Each of the robot's two neck servos is held by four M4 x 10 screws, in pairs at its two ends. The far side of the joint is too cramped to hold nuts with a spanner. Please design one piece that takes a pair of these screws there.

Take the midpoint between the two screws as the datum; they are 10 mm apart. Each screw passes the servo's ear, 2.5 mm, and a carrier sheet of 2.5 or 3 mm, so 4.5 to 5 mm of it is left. The servo's case passes through the carrier beside the pair, with its wall 4.55 mm from the line through the screws.

At stall the servo turns with 3.2 N·m, which by itself puts about 65 N sideways on each pair. The servo that pans the head drives a gear through a pinion of 10 mm pitch radius, whose teeth also push the whole servo sideways with about 340 N. A pair there takes up to about 220 N in all. It shakes as the head nods, and the screws must not work loose. 200 pieces a year.

Two loose nuts would spin, but one plate with both threads cannot turn, because each screw stops it for the other. It is laser cut from aluminium sheet, tapped M4 twice at 10 mm spacing, and tumbled.

The thickness is 4 mm. That gives nearly six turns of M4 thread, and the 4.5 to 5 mm of screw that comes through fills all of it. The side load of up to 220 N is carried by friction between the clamped faces: tightened to 1 N·m, each screw clamps with about 1250 N, and at a friction of 0.15 a pair holds about 375 N. So the threads only have to hold the clamping force. Thread lock on the screws deals with the shaking.

The width is 8.2 mm. Half of that is 4.1, so the plate lies 0.45 mm clear of the servo's case. The length is 20 mm, which leaves 5 mm beyond each screw's axis. The corners are rounded to 2 mm. It is symmetrical, so it cannot be fitted the wrong way round.

The part in CadQuery (millimetres):

```python
"""Servo nut plate. Takes two of a servo's screws, where no spanner has room."""

import cadquery as cq

SERVO = (40.4, 20, 26.7, 10)
SERVO_AXIS = 10.1
SERVO_HOLES = [(SERVO_AXIS - SERVO[0] / 2 + x, y) for x in (-24.75, 24.75) for y in (-5, 5)]
NUT_PLATE = (8.2, 20, 4)

NUT_TAPS = [(0, y) for _, y in SERVO_HOLES[:2]]

plate = (
    cq.Workplane("XY")
    .box(*NUT_PLATE, centered=(True, True, False))
    .edges("|Z")
    .fillet(2)
    .faces(">Z")
    .workplane(origin=(0, 0, NUT_PLATE[2]))
    .pushPoints(NUT_TAPS)
    .hole(4)
)

result = plate
```
